A plug is to lock three PLA pieces of a prosthetic wrist together: forearm, collar and palm. Measured from the forearm's foot, they offer an oval seat 55 × 47 mm from height 127 to 144. Up to 133 it lies in the forearm, which exists only behind y = −5; above that the collar surrounds it. The palm's tenon, 47 × 26 mm with 7 mm corners, comes down from above and ends at 140. A servo pack, there 30 mm wide, slides in underneath from the front, up to height 130, and its chamfered top reaches y = 19 at height 127. A servo plug, 7.8 × 2.5 mm, passes at x = −2, y = −18.5. At stall the tendons pull the palm down with 630 N, ahead of the forearm's wall. Yearly need: 30.

The plug needs a plate to hold the tenon and a skirt to bridge the seam, yet must leave the way free for the servo pack.

The plate is 4 mm thick, from height 140 to 144, so the tenon ends flush with its underside. Its mortise has 0.15 mm of glue gap, as has the oval outside, 54.7 × 46.7 mm. Beside the mortise a 9 × 4 mm slot passes the servo plug.

The skirt is 2.5 mm thick and hangs to height 127, so it overlaps the forearm by 6 mm and the collar by 7 mm below the plate. Ahead of y = −5 there is no forearm to glue to, and the pack comes in there, so the skirt is cut away. It runs out in a 10 mm arch, which carries the tendons' pull back to the forearm without a sharp corner.

It prints in PLA, plate down, without support. Half-millimetre chamfers start it in the seats.

The part in CadQuery (millimetres):

```python
"""Lock cap."""

import math
import cadquery as cq

ARM_FRONT, ARM_BACK = 2.1, 3  # fullness of the section: 2 is an ellipse
WINDOW_Y = -5
SHELL_TOP, WRIST = 133, 147
SEAT_A, SEAT_B, SEAT_DEPTH = 27.5, 23.5, 6  # lock cap's seat in shell and collar
DECK, CAP_T, SKIRT_T, SKIRT_R = 3, 4, 2.5, 10
TENON_W, TENON_D, TENON_R = 47, 26, 7
LEAD_SLOT_AT, LEAD_SLOT_W, LEAD_SLOT_D = (-2, -18.5), 9, 4  # passes a servo plug
GLUE_GAP = 0.15
LEAD_IN = 0.5


def outline(x0, x1, y0, y1, front, back, mid=0.0, count=32):
    """Points at even steps round a section that is widest at y = mid. front and back: 2 is an ellipse, 7 nearly square."""
    fine = []
    for k in range(241):
        c, s = math.cos(math.radians(1.5 * k)), math.sin(math.radians(1.5 * k))
        power = back if c > 0 else front
        size = (abs(c) ** power + abs(s) ** power) ** (-1 / power)
        fine.append(((x0 + x1) / 2 - (x1 - x0) / 2 * s * size, mid + (y1 - mid if c > 0 else mid - y0) * c * size))
    run = [0]
    for a, b in zip(fine, fine[1:]):
        run.append(run[-1] + math.dist(a, b))
    points = []
    i = 0
    for k in range(count):
        s = run[-1] * k / count
        while run[i + 1] <= s:
            i += 1
        points.append(mix(fine[i], fine[i + 1], (s - run[i]) / (run[i + 1] - run[i])))
    return points


def mix(a, b, t):
    return tuple(u + (v - u) * t for u, v in zip(a, b))


def oval(a, b, count=32):
    return outline(-a, a, -b, b, ARM_FRONT, ARM_BACK, count=count)


def seat(inset, z, height):
    points = oval(SEAT_A - inset, SEAT_B - inset)
    return (
        cq.Workplane("XY", origin=(0, 0, z))
        .spline(points, periodic=True, parameters=list(range(len(points) + 1)), makeWire=True)
        .extrude(height)
    )


TENON_Z = WRIST - DECK - CAP_T


def wrist_openings(z, height):
    """The mortise for the palm's tenon, and the slot for the thumb servo's lead."""
    mortise = (
        cq.Workplane("XY", origin=(0, 0, z))
        .rect(TENON_W + 2 * GLUE_GAP, TENON_D + 2 * GLUE_GAP)
        .extrude(height)
        .edges("|Z")
        .fillet(TENON_R + GLUE_GAP)
    )
    lead_slot = (
        cq.Workplane("XY", origin=(0, 0, z))
        .center(*LEAD_SLOT_AT)
        .rect(LEAD_SLOT_W, LEAD_SLOT_D)
        .extrude(height)
        .edges("|Z")
        .fillet(1)
    )
    return mortise.union(lead_slot)


low = SHELL_TOP - SEAT_DEPTH
cap = seat(GLUE_GAP, low, WRIST - DECK - low).faces("|Z").edges().chamfer(LEAD_IN)
cap = cap.cut(seat(GLUE_GAP + SKIRT_T, low, TENON_Z - low))

# the skirt runs out in an arch, which carries the pull of the tendons back to the shell
front = (
    cq.Workplane("YZ")
    .center(WINDOW_Y - 40 / 2, TENON_Z - 20 / 2)
    .rect(40, 20)
    .extrude(40, both=True)
    .edges(">Y and >Z")
    .fillet(SKIRT_R)
)
cap = cap.cut(front).cut(wrist_openings(TENON_Z, CAP_T))

result = cap
```
